An indexing drive rests for a quarter of each input turn. The machine's control has to know when, so that it can stop the motor within the rest.
- The part sits on the free end of the input shaft: plain, 16 mm across, 43 mm long.
- A customer's proximity switch, looking at the rim, reads it.
- The signal must last 90° of each turn.
- Its timing is set by hand on the finished machine and must then stay put.
- 60 rpm, dry, no load apart from its own inertia.

A proximity switch sees steel or no steel, so a disc with a 90° gap is enough. The disc is 48 mm across and 6 mm thick. The gap is cut 8.5 mm deep and is about 38 mm long at the rim.

The shaft is plain, so the timing can be set at any angle. An M6 set screw then holds it. The screw needs more length than the disc offers, so a 30 mm hub extends the part to 20 mm, with the screw 13 mm from the disc's face. The gap stops at a radius of 15.5 mm, just outside the hub, so the cutter never touches it. Its inner corners have a 3.5 mm radius, which an ordinary end mill leaves.

C45 bar is turned, reamed, notched and tapped, then blackened.

The part in OpenSCAD (millimetres):

```openscad
// Signal cam.

$fn = 96;

EDGE = 0.5;  // chamfer on turned edges
INDEX_ANGLE = 270;
DWELL = 360 - INDEX_ANGLE;
STUB_D = 16;
DISC_D = 48;
DISC_T = 6;
SIGNAL_HUB = 30;
SIGNAL_L = 20;
NOTCH_R = 15.5;
NOTCH_FILLET = 3.5;
SIGNAL_SCREW_AT = 13;
eps = 0.01;

// A hole down from the origin, open at the top.
module bored(d, depth) {
    translate([0, 0, -depth])
        cylinder(d = d, h = depth + eps);
}

// What lies outside a radius, over an angle about +x, with the corners that a cutter leaves.
module notch(radius, angle, corner) {
    reach = 3 * radius;
    offset(r = corner) offset(delta = -corner)
        difference() {
            polygon([
                [0, 0],
                reach * [cos(angle / 2), -sin(angle / 2)],
                reach * [cos(angle / 2), sin(angle / 2)]
            ]);
            circle(r = radius);
        }
}

// Disc and hub, turned in one piece around the bore.
module blank() {
    rotate_extrude()
        polygon([
            [STUB_D / 2, 0],
            [DISC_D / 2 - EDGE, 0],
            [DISC_D / 2, EDGE],
            [DISC_D / 2, DISC_T - EDGE],
            [DISC_D / 2 - EDGE, DISC_T],
            [SIGNAL_HUB / 2, DISC_T],
            [SIGNAL_HUB / 2, SIGNAL_L - EDGE],
            [SIGNAL_HUB / 2 - EDGE, SIGNAL_L],
            [STUB_D / 2, SIGNAL_L]
        ]);
}

difference() {
    blank();

    // a proximity switch reads the dwell from it
    translate([0, 0, -eps])
        linear_extrude(DISC_T + 2 * eps)
            notch(NOTCH_R, DWELL, NOTCH_FILLET);

    translate([SIGNAL_HUB / 2, 0, SIGNAL_SCREW_AT])
        rotate([0, 90, 0])
            bored(6, SIGNAL_HUB / 2);
}
```
